- Sets how hard a row of film wheels is pressed together, and with it their slip. The operator holds it by hand, slides it along the shaft and fixes it with one hex key.
- Shaft: 8 mm, with a flat 3.3 mm from its axis, turning at up to 45 rpm.
- Spring round the shaft: 13 mm outside, 28 mm free length, 1.6 N/mm. It presses on a 16 mm washer at the end of the row.
- Wanted force: 16 N as normal. It must not pass 25 N, however far the cup is pushed.
- Room: 68 mm along the shaft from that washer, 48 mm radius.
- 600 a year, for dry indoor use.

The limit on force decides the inside. The spring sits in a pocket 14 mm wide and 13 mm deep. With a 5 mm gap between the cup's face and the washer it gives the normal 16 N, so the gap itself shows the setting.

The cup can't keep the 25 N limit by itself. With its face on the washer, the spring would give 15 mm x 1.6 N/mm = 24 N, and the hand's push would go straight into the row on top of that. Anything over 1 N would be too much, and the set screw could lock it in. So the cup stops on the shaft: its pocket's floor lands on a pin with a 2 mm gap left, and the row gets only the spring's 13 mm x 1.6 N/mm = 21 N.

I ask the shaft's designer for that pin, and the limit holds only with it. It is 2 mm thick and 10 mm long, so it stands 1 mm out of the shaft on each side and fits inside the spring, which is 10.6 mm wide there. It is pressed across the shaft after the row and before the spring, with its axis 14 mm from the washer and parallel to the flat, which stays whole for the set screw. The machine's two rows end 11 mm apart on the same kind of shaft, so each shaft gets two holes, and the pin goes into the one for its row. The collar at the row's other end is set to give the 14 mm, so that the wheels' tolerances don't use up the gap.

The cup is 48 mm across and 22 mm long, which fingers can hold against the spring; its outer edges have 1 mm chamfers. I turn it from acetal rod, which is light, slides on the shaft without scoring it and needs no finish.

An M4 set screw bears on the shaft's flat. Plastic threads are weak, so the thread is 12 mm long, from the bore to 16 mm radius. Beyond that the hole opens to 4.5 mm, so the screw stays sunk and nothing catches on the turning rim.

The part in build123d (millimetres):

```python
"""Tension cup."""

from functools import cache
from build123d import *

X = Vector(1, 0, 0)
Z = Vector(0, 0, 1)
CUT = Mode.SUBTRACT
CLEAR = {2: 2.4, 2.5: 2.9, 3: 3.4, 4: 4.5, 5: 5.5}
SHAFT_D = 8
CUP_D, CUP_L, CUP_ROOM, CUP_GAP, CUP_EDGE = 48, 22, 13, 5, 1
STACK_SPRING = dict(wire=1.2, outer=13, active_coils=7, free_length=28, fitted_length=CUP_ROOM + CUP_GAP)  # 16 N, and 21 with the pocket's floor on the shaft's pin


def stand(point, way):
    """A place at point with its z along way."""
    return Location(Plane(Vector(point), z_dir=Vector(way)))


def boss(points, way, d, length, mode=Mode.ADD):
    with Locations(*[stand(p, way) for p in points]):
        Cylinder(d / 2, length, align=(Align.CENTER, Align.CENTER, Align.MIN), mode=mode)


def bore(points, way, d, depth):
    boss(points, way, d, depth, CUT)


CUP_SCREW = CUP_L - 4.5


@cache
def make_tension_cup():
    """Holds the spring that loads the stack; slid along the shaft, it sets the wheels' slip."""
    with BuildPart() as cup:
        boss([(0, 0, 0)], Z, CUP_D, CUP_L)
        chamfer(cup.edges().filter_by(GeomType.CIRCLE), CUP_EDGE)
        bore([(0, 0, 0)], Z, STACK_SPRING["outer"] + 1, CUP_ROOM)
        bore([(0, 0, 0)], Z, SHAFT_D, CUP_L)
        bore([(0, 0, CUP_SCREW)], X, 4, 16)
        bore([(16, 0, CUP_SCREW)], X, CLEAR[4], CUP_D)
    return cup.part


result = make_tension_cup()
```
